The removable half of a torch clamp is still to be designed. A fitter takes it off to lift the welding torch out of a robot's bracket, often with gloves on.

The datum is the torch's axis, at mid-clamp. The torch has a smooth insulating jacket, 36 mm in diameter, free for 31 mm towards the cable and 30 mm towards the nozzle. The fixed half is 60 mm wide. Its joint face lies 0.5 mm beyond the axis, on the far side from this part, and has M5 threads 23.5 mm to each side and 13 mm up and down the torch. A 6 mm plate for the robot's guiding knob is bolted flat on one side of the fixed half. From 23 mm towards the cable it stands up past the joint, 30 mm from the axis, beside this part.

The torch weighs 1.6 kg and is shaken at up to 3 g, about 47 N. A pin in the fixed half sets its position, so this half only has to grip. Spatter lands on it all day. One for each of 200 robots a year.

Grip is the whole task, so the joint faces must never meet. Mine stops 0.5 mm short of the axis. With the fixed half that leaves a 1 mm gap, and the four M5 screws squeeze the jacket.

The half bore is 36 mm, and the crown stands 25 mm above the axis, which leaves 7 mm over the torch. From there the sides slope down to 8 mm high at the edges, which takes off metal that does no work. The piece is 59 mm wide, and 58 mm long to fit the free length of the jacket. The fixed half's 60 mm would leave no clearance to the knob's plate over the last 6 mm at the cable end, where a cap cut slightly wide would bind instead of gripping. So this one is 0.5 mm narrower on each side, and clears the plate whichever way round the fitter puts it on.

The screw heads sit 6 mm above the axis in 10 mm counterbores, with 5.5 mm of metal under them. There the wall to the bore is only 1.5 mm, but the two counterbores on each side take just 20 mm of the 58 mm length, and the other 38 mm carry the pull up to the crown.

It is profiled from 6061-T6, drilled and anodised.

CAD program (FreeCAD, mm):

```python
"""Clamp cap. The torch's axis is z, from the end towards the cable (z = 0) to the nozzle's; mid-clamp is z = 29. y points away from the fixed half."""

import FreeCAD as App
import Part
from FreeCAD import Vector

Y, Z = Vector(0, 1, 0), Vector(0, 0, 1)
CLEARANCE = {3: 3.4, 4: 4.5, 5: 5.5, 6: 6.6, 8: 9, 10: 11, 12: 13.5, 16: 18}
COUNTERBORE = {3: 6.5, 4: 8, 5: 10, 6: 11, 8: 14, 10: 18}
CLAMP_LENGTH = 58
CLAMP_HALF = 30
CLAMP_BORE = 36
CLAMP_GAP = 1
CLAMP_SCREWS = (23.5, 13)

CLAMP_SPLIT = CLAMP_GAP / 2
CLAMP_CAP_HALF = CLAMP_HALF - 0.5  # clears the knob's plate
CLAMP_CROWN = 25
CLAMP_SEAT = 6
CLAMP_SPOTS = [(x * CLAMP_SCREWS[0], CLAMP_LENGTH / 2 + z * CLAMP_SCREWS[1]) for x in (-1, 1) for z in (-1, 1)]
CLAMP_CAP_OUTLINE = [(CLAMP_CAP_HALF, CLAMP_SPLIT), (CLAMP_CAP_HALF, 8), (10, CLAMP_CROWN), (-10, CLAMP_CROWN), (-CLAMP_CAP_HALF, 8), (-CLAMP_CAP_HALF, CLAMP_SPLIT)]

corners = [Vector(x, y, 0) for x, y in CLAMP_CAP_OUTLINE]
outline = Part.makePolygon(corners + corners[:1])
part = Part.Face(outline).extrude(Z * CLAMP_LENGTH)

cutters = [Part.makeCylinder(CLAMP_BORE / 2, CLAMP_LENGTH + 2, Vector(0, 0, -1), Z)]
for x, z in CLAMP_SPOTS:
    cutters.append(Part.makeCylinder(COUNTERBORE[5] / 2, CLAMP_CROWN - CLAMP_SEAT, Vector(x, CLAMP_SEAT, z), Y))
    cutters.append(Part.makeCylinder(CLEARANCE[5] / 2, CLAMP_SEAT + 0.5, Vector(x, 0, z), Y))

for cutter in cutters:
    part = part.cut(cutter)

result = part.removeSplitter()
Part.show(result)
```
